We home each side of the gantry with a flat inductive switch, and it needs a mount on the frame's profile.

The profile's face has two slots, 20 mm apart, that run along the travel. Take the lower slot's centre line as y = 0, with y toward the other slot and x along the slot from the middle of the sensing face. The switch is 28 x 12 x 7 mm and spans x = -6 to 22. It has an M3 screw at x = 9 and a locating peg at x = 18, 2.2 mm in diameter and 1.5 mm high. Its reach is 4 mm.

The steel target passes 11 mm from the profile's face. Guide rails leave 45 mm across, centred between the slots.

The owner squares the gantry by shifting the switch along x, and it must not turn as he does. It is needed on the left and on the right, where the layout is mirrored: 1,200 a year.

Thickness comes first. Of the 11 mm to the target the switch takes 7. A 2 mm plate leaves a gap of 2 mm, half the switch's reach. It is also thicker than the 1.5 mm peg, so the peg doesn't touch the profile.

A single screw would let the switch swing. So the plate spans both slots: the M3 screw goes through switch and plate into the lower one, and an M4 screw holds the plate in the upper one. With both loosened, though, the screws don't keep it straight. Both lie at x = 9, and the play in their holes alone, 0.2 mm round the M3 and 0.25 mm round the M4, would let the plate turn 12 degrees. So the rails guide it.

The outline is 28 mm long, like the switch, and 44.5 mm across, from y = -12.25 to 32.25, which leaves 0.5 mm of play between the rails. Held against either rail the plate slides straight, and the two rails let it turn 1.2 degrees at most. A width of 34 mm would be enough for the screws, but then nothing would guide it. There are three plain holes: 3.4 for the M3 screw, 2.5 for the peg and 4.5 for the M4.

With no thread, bend or countersink, the plate can be turned over for the other side. One laser-cut 5052 blank serves both. It is tumbled and anodised.

CAD program (CadQuery, mm):

```python
"""Switch plate. It spans both slots of the frame's profile and slides along them to set the switch. Turned over, it serves the other side."""

import cadquery as cq

M4, M3 = 4, 3
CLEAR = {M4: 4.5, M3: 3.4}
GRID = 20
CAP_R = 1.5
SWITCH_L = 28
SWITCH_NOSE = 6
SWITCH_SCREW = (9, 0)
SWITCH_PEG = (18, 0)
PEG_HOLE = 2.5
SWITCH_PLATE_EDGE, SWITCH_PLATE_HOLE = 12.25, (SWITCH_SCREW[0], GRID)  # 44.5 across: the rails, 45 apart, guide it
THIN_T = 2

plate = (
    cq.Workplane("XY", origin=(-SWITCH_NOSE, -SWITCH_PLATE_EDGE, 0))
    .box(SWITCH_L, GRID + 2 * SWITCH_PLATE_EDGE, THIN_T, centered=False)
    .edges("|Z")
    .fillet(CAP_R)
)
for at, d in ((SWITCH_SCREW, CLEAR[M3]), (SWITCH_PEG, PEG_HOLE), (SWITCH_PLATE_HOLE, CLEAR[M4])):
    plate = plate.cut(cq.Workplane("XY").center(*at).circle(d / 2).extrude(THIN_T))

result = plate
```
